Design the last 115 mm of a drone's left wing before its rounded tip. Positions run from the leading edge at the wing panel's root: x outboard, y aft, z up. At x 585 it continues a segment of about 116 mm chord, which presents a 3 mm peg, 4 long, at 55% chord. At x 700 it ends in a thinner section of 100 mm chord without incidence, with its leading edge at y 0, z 36, and a separate tip must be located there. The whole panel tapers straight from an MH 114 section at its root, of 200 mm chord and 5° incidence, to an E193 section at x 700.

An 8 mm spar tube runs in on a line that starts at y 60, z 1 at the root and aims at y 30, z 39 at x 700, and stops 646 mm along that line from the root. At 3 g the air lifts this piece with about 3.4 N. It flies in sun and dry air, its mass lies far from the roll axis, and the aircraft needs one, so five a year.

With only 3.4 N to carry, wall thickness is set by what prints well. The piece is ASA, printed upright on its root rib, with a 0.5 mm skin and two webs, one on the spar's line and one at 55% of the chord.

The spar decides the rest. Where it ends, the wing is only about 11 mm thick, and the 8.2 mm bore leaves little more than a millimetre above and below. Thin separate walls there would be fragile slivers, so a 7 mm wide band above and below the bore is left solid out to the skins. The bore stops 0.5 mm past the tube's end, and the wing beyond is hollow.

The outer end is closed by a 1.8 mm wall, twice the root rib. Two 3 mm pegs stand on it at 20% and 45% of the chord, where the section is thick enough to take their sockets, and fix the tip's angle as well as its place. The root rib has a 3.2 mm socket for the neighbour's peg and three holes that vent the closed cells.

The part in build123d (millimetres):

```python
"""Outer wing left."""

import math
from bisect import bisect
from collections import namedtuple
from functools import cache
from build123d import *

PLAY = 0.2  # printed bores and sockets over what is bonded in them
RIB = 0.9
STATIONS = (0, 1.25, 2.5, 5, 10, 20, 30, 40, 50, 60, 70, 80, 90, 95, 100)
MH114 = ((0, 1.6, 2.3, 3.4, 5.0, 7.0, 8.0, 8.2, 7.6, 6.6, 5.2, 3.6, 1.8, 0.9, 0),
         (0, -1.7, -2.3, -3.2, -4.2, -4.9, -4.8, -4.2, -3.4, -2.5, -1.6, -0.9, -0.4, -0.2, 0))  # underside
E193 = ((0, 1.7, 2.5, 3.7, 5.4, 7.2, 7.9, 7.7, 6.8, 5.5, 4.1, 2.7, 1.3, 0.65, 0),
        (0, -1.0, -1.4, -1.8, -2.1, -2.1, -1.8, -1.4, -1.0, -0.7, -0.4, -0.2, -0.1, -0.05, 0))
TRAILING_EDGE = 0.8  # blunt
UPPER, LOWER = 0, 1
BOOM_X = 285
BOOM = 30
Rib = namedtuple("Rib", "y z chord incidence section")
Panel = namedtuple("Panel", "span root tip skin rib spar spar_d flap swing flap_skin hinge_line hinges horn arm", defaults=[None] * 7)
HALF_SPAN = 1000
TIP_POLE = 48
CENTRE_SPAN = BOOM_X + BOOM // 2
ROOT_RIB = Rib(0, 0, 200, 5, MH114)
TIP_RIB = Rib(0, 36, 100, 0, E193)
SPAR_AT = (60, 1)  # 30% of the chord
WING_SKIN = 0.5
AILERON_SKIN = 0.8
WING = Panel(HALF_SPAN - CENTRE_SPAN, ROOT_RIB, TIP_RIB, WING_SKIN, RIB, (SPAR_AT, (30, 39)), 8,
             (290, 585), (20, 20), AILERON_SKIN, 75, (36, 116, 196, 276), 13, 0)  # segments
LEAD_WAY = 43
MID_WEB = 55
LEAD_HOLE = 9  # at most; in this piece it is a vent
PEG_D, PEG_LENGTH = 3, 4  # clocks each segment on the next
TIP_PEGS = (20, 45)  # per cent of the chord
OUTER_SPAR_FROM, OUTER_SPAR_LENGTH = 6, 640
BASE = (Align.CENTER, Align.CENTER, Align.MIN)
FAR = 2000  # for cuts through everything


def block(xs, ys, zs, mode=Mode.ADD, on=Plane.XY):
    """A box between limits, measured on a plane."""
    with BuildPart() as box:
        with Locations(on.location * Pos(*(sum(limits) / 2 for limits in (xs, ys, zs)))):
            Box(*(abs(b - a) for a, b in (xs, ys, zs)))
    add(box.part, mode=mode)


def peg(at, way, d, length, mode=Mode.ADD, to=None):
    """A cylinder from a point along a direction, or a cone that ends at the diameter `to`."""
    with BuildPart() as round_piece:
        with Locations(Plane(at, z_dir=way).location):
            Cylinder(d / 2, length, align=BASE) if to is None else Cone(d / 2, to / 2, length, align=BASE)
    add(round_piece.part, mode=mode)


def outline(plane, *points):
    with BuildSketch(plane) as sketch:
        with BuildLine():
            Polyline(*points, close=True)
        make_face()
    return sketch.sketch


def rib_point(rib, percent, side):
    k = min(bisect(STATIONS, percent), len(STATIONS) - 1)
    low, high = rib.section[side][k - 1:k + 1]
    ordinate = low + (high - low) * (percent - STATIONS[k - 1]) / (STATIONS[k] - STATIONS[k - 1])
    height = (ordinate * rib.chord + (0.5 - side) * TRAILING_EDGE * percent) / 100
    return Vector(0, rib.y, rib.z) + Vector(0, percent * rib.chord / 100, height).rotate(Axis.X, -rib.incidence)


def surface(panel, x, percent, side):
    root, tip = rib_point(panel.root, percent, side), rib_point(panel.tip, percent, side)
    return root + (tip - root) * (x / panel.span) + Vector(x, 0, 0)


def camber(panel, x, percent):
    return (surface(panel, x, percent, UPPER) + surface(panel, x, percent, LOWER)) / 2


def aerofoil(panel, x, wall=0, thick=1, long=1):
    """The section at x, or its inside behind a wall. A tip's sections are thinner and shorter."""
    ring = [(p, UPPER) for p in STATIONS[::-1]] + [(p, LOWER) for p in STATIONS[1:]]
    points, pole = [], camber(panel, x, TIP_POLE)
    for percent, side in ring:
        middle = camber(panel, x, percent)
        point = pole + (middle - pole) * long + (surface(panel, x, percent, side) - middle) * thick
        points.append(Vector(point.Y, point.Z))
    points[0].X = points[-1].X  # the trailing edge is upright
    knots = [math.sqrt(percent) * (side - 0.5) for percent, side in ring]
    if wall:
        points = [b + (c - a).normalized().rotate(Axis.Z, 90) * wall for a, b, c in zip(points, points[1:], points[2:])]
        knots = knots[1:-1]
    with BuildSketch(Plane.YZ.offset(x)) as section:
        with BuildLine():
            add(Edge.make_spline(points, parameters=knots))
            Line(points[-1], points[0])
        make_face()
    return section.sketch


@cache
def skin(panel, x0, x1, wall=0):
    with BuildPart() as body:
        loft([aerofoil(panel, x0, wall), aerofoil(panel, x1, wall)], ruled=True)
    return body.part


def spar_point(panel, x):
    root, tip = Vector(0, *panel.spar[0]), Vector(panel.span, *panel.spar[1])
    return root + (tip - root) * (x / panel.span)


def spar_way(panel):
    return (spar_point(panel, 1) - spar_point(panel, 0)).normalized()


@cache
def web(panel, percent=None, start=None):
    """An upright wall along the span, on the spar or at a share of the chord. It may start at x with a pointed arch."""
    a, b = (spar_point(panel, x) if percent is None else camber(panel, x, percent) for x in (-20, panel.span + 20))
    t = panel.skin / 2
    with BuildPart() as wall:
        extrude(outline(Plane.XY, (a.X, a.Y - t), (b.X, b.Y - t), (b.X, b.Y + t), (a.X, a.Y + t)), 60, both=True)
        if start:
            z = camber(panel, start, percent).Z
            arch = outline(Plane.XZ, (-30, z - 70), (start - 70, z - 70), (start, z), (start - 70, z + 70), (-30, z + 70))
            extrude(arch, FAR, both=True, mode=Mode.SUBTRACT)
    return wall.part


def cells(panel, x0, x1, webs, sleeve_to=FAR):
    """The room in a segment, parted by its webs and by the sleeve round the spar."""
    with BuildPart() as room:
        add(skin(panel, x0, x1, panel.skin))
        add([web(panel), *webs], mode=Mode.SUBTRACT)
        peg(spar_point(panel, -20), spar_way(panel), panel.spar_d + PLAY + 2 * panel.skin, sleeve_to + 20, Mode.SUBTRACT)
    return room.part


def peg_boss(panel, x, inward, percent=MID_WEB):
    """Leaves a boss in the room at a segment's end, for a peg or its socket. It runs out in a cone, which prints unsupported."""
    way = spar_way(panel) * inward
    start = camber(panel, x, percent) - way * 2
    peg(start, way, PEG_D + 2.2, PEG_LENGTH + 3, Mode.SUBTRACT)
    peg(start + way * (PEG_LENGTH + 3), way, PEG_D + 2.2, 3, Mode.SUBTRACT, to=0.2)


def stand_peg(panel, x, percent=MID_WEB):
    way = spar_way(panel)
    peg(camber(panel, x, percent) - way, way, PEG_D, PEG_LENGTH + 0.5)
    peg(camber(panel, x, percent) + way * (PEG_LENGTH - 0.5), way, PEG_D, 0.5, to=PEG_D - 1)


def drill_rib(panel, x, socket=True):
    """Bores the root rib for the middle cell's air and the neighbour's peg."""
    way = spar_way(panel)
    peg(camber(panel, x, LEAD_WAY) - way, way, min(LEAD_HOLE, thickness(panel, x, LEAD_WAY) - 3), RIB + 2, Mode.SUBTRACT)
    if socket:
        peg(camber(panel, x, MID_WEB) - way, way, PEG_D + PLAY, PEG_LENGTH + 1.4, Mode.SUBTRACT)


def bore_spar(panel, to=FAR):
    peg(spar_point(panel, -20), spar_way(panel), panel.spar_d + PLAY, to + 20, Mode.SUBTRACT)


def thickness(panel, x, percent):
    return (surface(panel, x, percent, UPPER) - surface(panel, x, percent, LOWER)).length


@cache
def make_outer_wing_left():
    root, spar_end = WING.flap[1], OUTER_SPAR_FROM + OUTER_SPAR_LENGTH
    with BuildPart() as room:
        add(cells(WING, root + RIB, WING.span - 2 * RIB, [web(WING, MID_WEB)], spar_end + 2))
        along = Plane(spar_point(WING, 0), x_dir=spar_way(WING), z_dir=spar_way(WING).cross(Vector(0, 1, 0)))
        block((0, spar_end + 2), (-3.5, 3.5), (-20, 20), Mode.SUBTRACT, along)  # the spar nearly fills the section here
        peg_boss(WING, root, 1)
    with BuildPart() as wing:
        add(skin(WING, root, WING.span))
        add(room.part, mode=Mode.SUBTRACT)
        for percent in TIP_PEGS:
            stand_peg(WING, WING.span, percent)
        bore_spar(WING, spar_end + 0.5)
        drill_rib(WING, root)
        for percent in (15, 68):  # vents
            peg(camber(WING, root - 1, percent), (1, 0, 0), 3, RIB + 1.5, Mode.SUBTRACT)
    return wing.part


result = make_outer_wing_left()
```
